- Job: guides the piston of a cutaway engine model and leaves its front half open to view.
- Datum: cylinder axis at the crankcase roof; cut plane y = 0, front +y.
- Piston: 48.5 mm, its crown rising to z 97.
- Crankcase: the roof has a 49 mm opening, open toward the front, and is 3.6 mm thick at the opening's back edge. Two ears with front faces at y −3 carry 6.2 mm dowels at x ±33, z 8, which point forward.
- Two front covers, 88 mm high, continue the bore. They lie on y 0 and are hollow to 7 mm depth; their upper screws, 2.9 mm, are at x ±33, z 80.
- Head: joint at z 98.5, two M4 studs at x ±32.5, y −24.5.
- Valves: 11 mm heads at x ±27.5, y 0. They open downward and must stop after 5 to 6 mm.
- Load: 30 N forward on the head, 100 mm up.
- Yearly need: 5,000.

The back half of the bore is a 2.5 mm shell, 49 mm inside, which gives the piston 0.5 mm of play. Flat wings, 3 mm thick and 83 mm across, lie on the ears and back up the front covers.

The valves stand astride the bore's edge, so the top widens into a shallow chamber, 69 mm wide and 6 mm high inside. Its ledge stops a valve that a finger pushes down, after 5.4 mm.

A push on the head gives 3 N m. Two small ears are a poor hold for that, so a hook 20 mm wide reaches under the roof's back edge. At about 26 mm from the cut plane it takes up to 115 N. It has 0.1 to 0.2 mm of play, and slides in from the front with the part.

ABS, injection moulded: the main pull is along y, and slides form both ends. The dowel holes are 6.5 mm, and two bosses take the covers' upper screws.

The model, in CadQuery:

```python
"""Cylinder. Slides form both end faces."""

from math import atan2, cos, degrees, radians, sin, tan
import cadquery as cq

DRAFT, SEAT_DRAFT = 1, 0.6
WALL, THICK_WALL = 2.5, 3
PILOT = 2.3
BOSS_D = 6.5
STUD_CLEAR = 4.2
EAR_X = 33
EAR_HOLE_Z = 8
DOWEL_D = 6.2
BORE, CYLINDER_H, WING_W, FLANGE_R, LUG_R, LUG_SEAT = 49, 98.5, 83, 31, 6.5, 9.4
POCKET_W, POCKET_D, POCKET_H = 74, 9, 8.5
HOOK_W, HOOK_LIP, HOOK_PLAY, HOOK_DROP = 20, 4.5, 0.2, 3.7
JACKET_L = 88
JACKET_D = 9.5
MODULE = 1.5
PINION_TEETH = 17
GEAR_TEETH = 34
CENTRES, CAM_RISE = MODULE * (PINION_TEETH + GEAR_TEETH) / 2, 15  # the camshaft lies 15 degrees above the crank
CAM_Y = -CENTRES * cos(radians(CAM_RISE))
VALVE_X, PUSHROD_X, VALVE_ARM = 27.5, 35, 25
SPLAY = degrees(atan2(PUSHROD_X - VALVE_X, -CAM_Y))
POST_X, POST_Y = VALVE_X + VALVE_ARM * sin(radians(SPLAY)), -VALVE_ARM * cos(radians(SPLAY))
SIDES = (-1, 1)


def slope(degree):
    return tan(radians(degree))


def turned(*profile):
    """A solid of revolution about z from (radius, z) corners."""
    return cq.Workplane("XZ").polyline(profile).close().revolve(360, (0, 0, 0), (0, 1, 0))


def flange(way):
    """The flange of the head (way 1) or of the cylinder (-1), on the joint face z = 0."""
    height = way * 2 * THICK_WALL
    plate = cq.Workplane("XY").circle(FLANGE_R).extrude(height)
    for s in SIDES:
        lug = (
            cq.Workplane("XY")
            .moveTo(s * (POST_X - LUG_R), POST_Y)
            .threePointArc((s * POST_X, POST_Y - LUG_R), (s * (POST_X + LUG_R), POST_Y))
            .lineTo(s * (POST_X + LUG_R + 0.5), 0)
            .lineTo(s * (POST_X - LUG_R - 0.5), 0)
            .close()
            .extrude(height)
        )
        plate = plate.union(lug)

    # the seat side slopes, and is THICK_WALL from the joint at the lugs' far end
    end = POST_Y - LUG_R
    rise = -end * slope(SEAT_DRAFT)
    side = (
        cq.Workplane("YZ")
        .polyline([
            (0, -way),
            (2 * end, -way),
            (2 * end, way * (THICK_WALL - rise)),
            (0, way * (THICK_WALL + rise)),
        ])
        .close()
        .extrude(WING_W, both=True)
    )
    plate = plate.intersect(side)

    posts = [(s * POST_X, POST_Y) for s in SIDES]
    seats = (  # flat seat for the post or its washer
        cq.Workplane("XY", origin=(0, 0, way * THICK_WALL))
        .pushPoints(posts)
        .circle(LUG_SEAT / 2)
        .extrude(way)
    )
    holes = cq.Workplane("XY").pushPoints(posts).circle(STUD_CLEAR / 2).extrude(height)
    return plate.cut(seats).cut(holes)


def jacket_screws():
    """(z, x) of the screws, for sketches on ZX."""
    return [(z, s * EAR_X) for z in (EAR_HOLE_Z, JACKET_L - EAR_HOLE_Z) for s in SIDES]


def cylinder_hook():
    """It reaches under the crankcase's roof, and relieves the ears when the head is pushed."""
    r, under = BORE / 2 - HOOK_PLAY, -HOOK_DROP
    ring = turned(
        (r - THICK_WALL, under - THICK_WALL), (r + HOOK_LIP, under - THICK_WALL), (r + HOOK_LIP, under - 0.5), (r + HOOK_LIP - 1, under), (r, under),
        (r, 0), (r + 1, 0), (r + 1, 3 * THICK_WALL), (r - THICK_WALL, THICK_WALL))
    width = cq.Workplane("XY").box(HOOK_W, BORE, BORE, centered=(True, False, True)).translate((0, -BORE, 0))
    return ring.intersect(width)


def chamber(width, height, radius, depth):
    """A drafted block with rounded corners, centred on the joint face."""
    outline = cq.Sketch().rect(width, height).vertices().fillet(radius)
    return cq.Workplane("XZ", origin=(0, 0, CYLINDER_H)).placeSketch(outline).extrude(depth, taper=DRAFT)


outer_r = BORE / 2 + WALL
wing_end = WING_W / 2 - THICK_WALL * slope(DRAFT)
wings = (
    cq.Workplane("XY")
    .polyline([(-WING_W / 2, 0), (-wing_end, -THICK_WALL), (wing_end, -THICK_WALL), (WING_W / 2, 0)])
    .close()
    .extrude(CYLINDER_H)
)
cylinder = (
    cq.Workplane("XY")
    .moveTo(-outer_r, 0)
    .threePointArc((0, -outer_r), (outer_r, 0))
    .close()
    .extrude(CYLINDER_H)
    .union(wings)
)
cylinder = (
    cylinder.edges("|Z")
    .edges(cq.selectors.BoxSelector((-EAR_X, -THICK_WALL - 0.1, 0), (EAR_X, -1, CYLINDER_H)))
    .fillet(0.6)
)

# the chamber widens under the valves
cylinder = cylinder.union(chamber(POCKET_W, 2 * POCKET_H, 3, POCKET_D))
above = cq.Workplane("XY", origin=(0, 0, CYLINDER_H)).rect(2 * WING_W, 2 * WING_W).extrude(CYLINDER_H)
cylinder = cylinder.cut(above).union(flange(-1).translate((0, 0, CYLINDER_H)))
cylinder = cylinder.cut(chamber(POCKET_W - 2 * WALL, 2 * (POCKET_H - WALL), 1, POCKET_D - WALL))
cylinder = cylinder.cut(cq.Workplane("XY").circle(BORE / 2).extrude(CYLINDER_H))
cylinder = cylinder.union(cylinder_hook())

# bosses for the jackets' upper screws
bosses = (
    cq.Workplane("ZX")
    .pushPoints(jacket_screws()[2:])
    .circle(BOSS_D / 2 - 0.25)
    .extrude(JACKET_D - WALL, taper=DRAFT)
)
dowel_holes = (
    cq.Workplane("ZX", origin=(0, -THICK_WALL, 0))
    .pushPoints(jacket_screws()[:2])
    .circle(DOWEL_D / 2 + 0.15)
    .extrude(2 * JACKET_D, taper=-SEAT_DRAFT)
)
pilot_holes = (
    cq.Workplane("ZX", origin=(0, -(THICK_WALL - 1.2), 0))
    .pushPoints(jacket_screws()[2:])
    .circle(PILOT / 2 - 0.05)
    .extrude(JACKET_D, taper=-SEAT_DRAFT)
)
cylinder = cylinder.union(bosses).cut(dowel_holes).cut(pilot_holes)

result = cylinder
```
